An analytical balance holds up to 305 g of its load by the current in a coil, so any change in the field round that coil shows directly as a change in weight. This part supplies the field: it stands in a recess 18.06 mm across and 0.5 mm deep in a steel pot, and carries a steel pole plate with an equal recess whose floor is 12 mm above the pot's. The plate, 20 mm across and 5 mm high, faces the pot's 26.4 mm bore, and the gap between them needs about 0.27 T; the room is at 10 to 30 °C, a thermistor under the part allows correction, and the yearly number is 3,000.

Temperature decides the material. Samarium-cobalt loses about 0.03% of its field per kelvin, which on 305 g is 0.0003 × 305 = 0.09 g, or 90 mg. Neodymium would lose three to four times as much and leave the thermistor far more to correct.

The gap's flux, spread over the magnet's 254 mm² face, asks for 0.27 × π × 23.2 × 5 / 254 = 0.39 T. The material's remanence is about 1.05 T, which leaves a margin for the flux that leaks past the gap.

The shape is a plain disc, 18 mm across and 12 mm high, because the material is brittle and hard to machine. It is pressed and sintered with a little extra, then ground to size. In the recesses it has 0.03 mm all round for adhesive. Chamfers of 0.2 mm protect the edges from chipping and keep them out of the recess corners.

The model, in FreeCAD:

```python
"""Magnet."""

import FreeCAD as App
import Part
from FreeCAD import Vector

MAGNET_D = 18
MAGNET_H = 12

MAGNET = [(0, 0), (MAGNET_D / 2 - 0.2, 0), (MAGNET_D / 2, 0.2), (MAGNET_D / 2, MAGNET_H - 0.2), (MAGNET_D / 2 - 0.2, MAGNET_H), (0, MAGNET_H)]

points = [Vector(x, 0, z) for x, z in MAGNET]
profile = Part.Face(Part.makePolygon(points + points[:1]))

result = profile.revolve(Vector(0, 0, 0), Vector(0, 0, 1), 360)
Part.show(result)
```
